Wanted: the half of a small robot's forearm that lies toward the body and is driven by the elbow servo. The same part serves both arms, so we need 80 a year.

Datum: the elbow axis, along x, at the arm's middle; x points away from the body, z up the hanging arm. The outer half meets it at x 0 and runs on a plain pivot. The servo's horn has its face at x −14.5. It is 16 mm across, with M2 threads on a 12 mm circle and a 6 mm recess in its middle. The upper arm's round end lies in the elbow: 19 mm in radius about the axis and 40 mm wide across x, but cut to flats at x ±13.5 where the forearm sweeps. The forearm bends 90° forward.

The blunt tip is 88 mm from the axis and carries 50 g. The servo stalls at 0.92 N m. The trunk's side is 26 mm from the arm's middle at the nearest. Children will touch it, and it must open for service.

An ear of 11 mm radius reaches up to the horn, and below it the part widens into a hollow half shell that tapers to the tip. A 5.7 mm pilot centres the ear, and four M2 screws pass the torque: at stall, 0.92 / (4 × 0.006) = 38 N each. The 50 g at the tip adds only 0.04 N m.

PA12 powder printing makes ear and shell in one, with the ear in the layers, and the outside is painted. The wall is 2 mm. The hollow for the upper arm's end is part of an ellipse, 22.5 × 20 mm in half axes, cut off at the plane of the horn's face, which leaves 0.8 mm or more all round; it is least with the elbow bent, some 10 mm to either side of the middle.

Two posts, 32 and 58 mm below the axis, meet those of the outer half. Short spigots line the halves up, and the screws go in from the body's side, where they show least. Small notches at the seam let a blade part the halves.

The crook of the elbow can pinch a child's finger. As the arm bends, the front rim closes on the upper arm from 12 mm to under 2 mm, and at stall it presses 21 mm from the axis with 0.92 / 0.021 = 44 N, and harder on a thicker finger. The shape does not prevent this, so the designer of the arm's control is asked to limit the elbow servo's torque to 0.3 N m before the arm is used, and to let the servo go slack after half a second at that limit, so that the finger can be drawn out. That leaves 0.3 / 0.021 = 14 N, a third of the force and again more on a thicker finger, and still lifts the 50 g.

The part in build123d (millimetres):

```python
"""Forearm inner."""

import math
from bisect import bisect
from itertools import accumulate
from build123d import *

FOREARM = 88
ARM_WALL = 2
FIT = 0.25
LEAD_IN = 0.4
UPPER = [(-88, 20, 19, 2.2), (-64, 20.2, 19, 2.2), (-50, 19.5, 18.8, 2.3), (-36, 18.7, 17.8, 2.5), (-24, 18.5, 15.7, 3), (-12, 18.2, 13.4, 3.7), (-3, 17.7, 13.4, 4),
    (17.5, 17.5, 13.4, 4)]
FORE_TIP = [(-FOREARM, 1.5, 1.6, 2), (-87.2, 3.8, 4, 2), (-85.2, 5.9, 6.2, 2)]
FORE = [(-82, 7.8, 8.2, 2.1), (-73, 11.4, 12, 2.1), (-62, 15, 16, 2.2), (-45, 20, 21, 2.3), (-28, 22.5, 23.5, 2.4), (-12, 23, 23.5, 2.5), (0, 22.5, 22, 2.6), (13, 20, 19, 2.6)]
M2_CLEAR = 2.4
M2_HEAD = 4.6
PILOT = 1.7  # for thread-forming screws of 2.2
SMALL = dict(wide=20, head=9.5, tail=24.5, deep=23, rise=3, horn=16, circle=12, socket=((-16.5, -7.5), (-16.5, -12.5)))
HORN_SEAT, HORN_PILOT = 2, 6  # plastic under a horn screw; the recess in a horn's middle
FORK_GAP = SMALL["deep"] / 2 + SMALL["rise"]  # from an arm's middle to the inside of an ear
ELBOW_EAR = 11
FOREARM_SCREWS = (-32, -58)
ADD, CUT, KEEP = Mode.ADD, Mode.SUBTRACT, Mode.INTERSECT
UP = (0, 0, 1)
DOWN = (0, 0, -1)
BACK = (0, 1, 0)
LEFT = (1, 0, 0)
RIGHT = (-1, 0, 0)
HERE = Location()


def facing(at, out, up=None):
    """A place at a point with its z along out, and its y toward up."""
    up = Vector(up or (BACK if abs(Vector(out).Z) > 0.99 else UP))
    return Plane(at, x_dir=up.cross(Vector(out)), z_dir=out).location


def several(places):
    return places if isinstance(places, list) else [places]


def rod(places, d, z0, z1, mode=ADD):
    """A boss or a hole along z of each place."""
    add([Solid.make_cylinder(d / 2, z1 - z0, Plane.XY.offset(z0)).moved(p) for p in several(places)], mode=mode)


def block(x, y, z, mode=ADD, places=HERE):
    """A box between the limits x, y and z; a single number is a width about the middle."""
    (x0, x1), (y0, y1), (z0, z1) = [sorted(v) if isinstance(v, tuple) else (-v / 2, v / 2) for v in (x, y, z)]
    add([Solid.make_box(x1 - x0, y1 - y0, z1 - z0, Plane((x0, y0, z0))).moved(p) for p in several(places)], mode=mode)


def turned(places, outline, mode=ADD):
    """The outline of (r, z) revolved about z of each place."""
    shape = Solid.revolve(Face(Wire.make_polygon([(r, 0, z) for r, z in outline])), 360, Axis.Z)
    add([shape.moved(p) for p in several(places)], mode=mode)


def peg(places, d, length, root=0.5):
    """A spigot with a lead-in, standing on z = 0."""
    turned(places, [(0, -root), (d / 2, -root), (d / 2, length - LEAD_IN), (d / 2 - LEAD_IN, length), (0, length)])


def seat(places, d, depth):
    """A bore with a lead-in, sunk from z = 0."""
    turned(places, [(0, -depth), (d / 2, -depth), (d / 2, -LEAD_IN), (d / 2 + LEAD_IN, 0), (0, 0)], CUT)


def screw_hole(places, d, head, under, over=60):
    """A clearance hole under the head's face at z = 0, and a counterbore over it."""
    turned(places, [(0, -under), (d / 2, -under), (d / 2, 0), (head / 2, 0), (head / 2, over), (0, over)], CUT)


def slab(plane, outline, z0, z1, mode=ADD):
    """A polygon on the plane, extruded from z0 to z1."""
    face = Face(Wire.make_polygon([plane.from_local_coords((u, v, z0)) for u, v in outline]))
    add(Solid.extrude(face, plane.z_dir * (z1 - z0)), mode=mode)


def both_sides(half):
    """A symmetric outline from its +x half."""
    return [*half, *[(-u, v) for u, v in half[::-1] if u]]


def round_circle(d, z=0, count=4):
    return [Rot(0, 0, 45 + 360 / count * k) * Pos(d / 2, 0, z) for k in range(count)]


def horn_face(place, servo, pilot=True):
    """What sits on a servo's horn: a pilot and four M2 holes."""
    if pilot:
        peg(place * Rot(180, 0, 0), HORN_PILOT - 0.3, 1.2)
    screw_hole([place * p for p in round_circle(servo["circle"], HORN_SEAT)], M2_CLEAR, M2_HEAD, HORN_SEAT + 1, 25)


def section(x, y0, y1, z0, z1, n, mid, slope, side):
    """The outline across X at x: y0 to y1 wide at height mid, z0 to z1 high. n: 2 an ellipse, 3 full, 6 nearly square; (above, below) if they differ. Both halves lean in from mid by slope, the draft."""
    y, half, edges = (y0 + y1) / 2, (y1 - y0) / 2, []
    for high, power in zip((z1 - mid, z0 - mid), n if isinstance(n, tuple) else (n, n)):
        if abs(high) < 1e-6:
            edges.append(Edge.make_line((x, y1, mid), (x, y0, mid)))
            continue
        lean = min(slope * abs(high), 0.6 * half)
        turns = [k * math.pi / 400 for k in range(401)]
        rise = [abs(math.sin(t)) ** (2 / power) if 0 < k < 400 else 0 for k, t in enumerate(turns)]
        fine = [Vector(x, y + (half - lean * r) * math.copysign(abs(math.cos(t)) ** (2 / power), math.cos(t)), mid + high * r) for t, r in zip(turns, rise)]
        run = [0, *accumulate((b - a).length for a, b in zip(fine, fine[1:]))]
        spots = [(bisect(run, s := run[-1] * k / 12) - 1, s) for k in range(1, 12)]
        points = [fine[0], *(fine[i] + (fine[i + 1] - fine[i]) * ((s - run[i]) / (run[i + 1] - run[i])) for i, s in spots), fine[-1]]
        ways = [Vector(0, -lean, way * high).normalized() * (run[-1] / 12) for way in (1, -1)]
        edges.append(Edge.make_spline(points, ways, parameters=list(range(13)), scale=False))
    return Wire([edges[side < 0], Edge.make_line((x, y0, mid), (x, y1, mid))] if side else edges)


def rounded(s, depth, how):
    """Rows that close the end s over depth: a "dome", a barrel about "y" or "z" (which narrows at its tip, for draft), or "flat" with an edge of that radius."""
    x, y0, y1, z0, z1, n, mid = s
    y, out = (y0 + y1) / 2, []
    for f in (0.12, 0.2, 0.3, 0.4, 0.5, 0.6, 0.7, 0.8, 0.87, 0.93, 0.97, 0.99, 1):
        fy, fz = {"dome": (f, f), "y": (1, f), "z": (f, 1 - (1 - f) ** 4 * 1.3), "flat": (1, 1)}[how]
        edge = abs(depth) * (1 - f) * (how == "flat")
        out.append((x + depth * (1 - math.sqrt(1 - f * f)), y + (y0 - y) * fy + edge, y + (y1 - y) * fy - edge, mid + (z0 - mid) * fz + edge, mid + (z1 - mid) * fz - edge, n, mid))
    return out


def even(rows):
    """Rows at even steps, on curves that pass through the given ones and never overshoot them: a loft through uneven sections bulges."""
    flat = [(*r[:5], *(r[5] if isinstance(r[5], tuple) else (r[5], r[5])), r[6]) for r in rows]
    steps = [math.hypot(b[0] - a[0], max(abs(v - u) for u, v in zip(a[1:5], b[1:5]))) for a, b in zip(flat, flat[1:])]
    rates = [[(v - u) / h for u, v in zip(a, b)] for a, b, h in zip(flat, flat[1:], steps)]
    slopes = [rates[0], *([2 * p * q / (p + q) if p * q > 0 else 0 for p, q in zip(a, b)] for a, b in zip(rates, rates[1:])), rates[-1]]
    out, count = [], min(max(round(sum(steps) / 15), 20), 40)
    for i in range(count):
        s, k = i * sum(steps) / (count - 1), 0
        while k < len(steps) - 1 and s > steps[k]:
            s, k = s - steps[k], k + 1
        t, h = s / steps[k], steps[k]
        r = [(1 + 2 * t) * (1 - t) ** 2 * a + t * (1 - t) ** 2 * h * p + t * t * (3 - 2 * t) * b + t * t * (t - 1) * h * q for a, b, p,
            q in zip(flat[k], flat[k + 1], slopes[k], slopes[k + 1])]
        out.append((*r[:5], (r[5], r[6]), r[7]))
    return out


def laid(rows, wall, start, end, past):
    rows = [(*r[:5], r[5] if len(r) > 5 else 2.5, r[6] if len(r) > 6 else (r[3] + r[4]) / 2) for r in rows]
    if wall:
        slope = lambda k, i: (rows[min(k + 1, len(rows) - 1)][i] - rows[max(k - 1, 0)][i]) / (rows[min(k + 1, len(rows) - 1)][0] - rows[max(k - 1, 0)][0])
        rows = [(r[0], *(r[i] + wall * math.hypot(1, slope(k, i)) * (1 if i % 2 else -1) for i in range(1, 5)), *r[5:]) for k, r in enumerate(rows)]
    for way, how in ((1, start), (-1, end)):
        first, rest = (rows[0], rows[1:]) if way > 0 else (rows[-1], rows[-2::-1])
        first = (first[0] + way * (wall if how else -past * bool(wall)), *first[1:])
        rows = ((rounded(first, way * max(how[0] - wall, 1), how[1]) if how else [first]) + rest)[::way]
    return even(rows)


def body(rows, wall=0.0, start=None, end=None, side=0, past=1.0, draft=1.5, at=Plane.XY):
    """A smooth solid along X through rows (x, y0, y1, z0, z1, n, mid); n and mid may be left off; mid = z0 (a flat bottom) is for solid bodies with square or dome ends only.
    start, end: (depth, "dome", "y", "z" or "flat") closes that end inside the first or last x, round or with an edge radius, and the next row lies further in than depth; None cuts it square and leaves it open.
    With wall: the room inside, which runs past an open end. side: 1 or -1 gives only what lies above or below mid; a room then reaches 1 past it, so that a half shell is the one less the other. at: where X, Y and Z lie."""
    rows = [(*r[:6], r[6] - side * bool(wall)) for r in laid(rows, wall, start, end, past)]
    near = [(rows[max(k - 1, 0)], rows[min(k + 1, len(rows) - 1)]) for k in range(len(rows))]
    steep = [min(math.hypot(1, max(abs(b[1] - a[1]), abs(b[2] - a[2])) / (b[0] - a[0])), 4) for a, b in near]
    return Solid.make_loft([at * section(*r, math.tan(math.radians(draft)) * s, side) for r, s in zip(rows, steep)])


ALONG_Z_SIDEWAYS = Plane((0, 0, 0), x_dir=UP, z_dir=LEFT)  # halves to the left and the right


def forearm_body(side, wall=0.0):
    rows = [(z, -d, d, -w, w, n, 0) for z, w, d, n in (FORE if wall else FORE_TIP + FORE)]
    return body(rows, wall, start=(5, "dome") if wall else None, side=side, draft=0, at=ALONG_Z_SIDEWAYS)


ELBOW_HORN = facing((-FORK_GAP, 0, 0), RIGHT, DOWN)
FOREARM_JOINS = [facing((0, 0, z), RIGHT) for z in FOREARM_SCREWS]
ELBOW_ROOM = UPPER[0][2] + 1
FOREARM_OUTLINE = [(9, 6.3), (21, -ELBOW_ROOM), (30, -ELBOW_ROOM), (30, -FOREARM - 5)]
ABOUT_ELBOW = facing((0, 0, 0), LEFT)
IDLER_BORE = (8, 3.6)  # flanged bush 6 x 8 x 4, reamed H7
FOREARM_IDLER = facing((FORK_GAP, 0, 0), RIGHT)


def halves_joined(places, male):
    """Two posts meet at the seam: one takes the screw's head, the other its thread, and a spigot lines them up."""
    if male:
        peg([p * Rot(180, 0, 0) for p in places], 4.6, 1.2)
        screw_hole([p * Pos(0, 0, HORN_SEAT) for p in places], M2_CLEAR + 0.1, M2_HEAD, 5)
    else:
        seat(places, 4.6 + 2 * FIT, 1.5)
        rod(places, PILOT, -8.5, 0, CUT)


side = -1

with BuildPart() as outline:
    slab(Plane.YZ, both_sides(FOREARM_OUTLINE), -30, 30)
    rod(ABOUT_ELBOW, 2 * ELBOW_EAR, -30, 30)
with BuildPart() as room:
    add(forearm_body(side, ARM_WALL))
    block(60, 60, (-ELBOW_ROOM - ARM_WALL, 30), CUT)
    rod(FOREARM_JOINS, 7.5, -30, 30, CUT)
with BuildPart() as arm:
    add(forearm_body(side))
    add(outline.part, mode=KEEP)
    add(room.part, mode=CUT)
    with BuildSketch(Plane.XZ):  # the fork round the upper arm's end
        Ellipse(UPPER[0][1] + 2.5, ELBOW_ROOM)
        Rectangle(40, 30, align=(Align.CENTER, Align.MIN))
        Rectangle(2 * FORK_GAP, 60, mode=KEEP)
    extrude(amount=30, both=True, mode=CUT)
    block(6, 6, (-ELBOW_ROOM - 3, 0), CUT, [Pos(0, y) for y in (-23.5, 23.5)])  # notches for opening it
    halves_joined(FOREARM_JOINS, side < 0)
    if side < 0:
        horn_face(ELBOW_HORN, SMALL)
    else:
        seat(FOREARM_IDLER, *IDLER_BORE)

result = arm.part
```
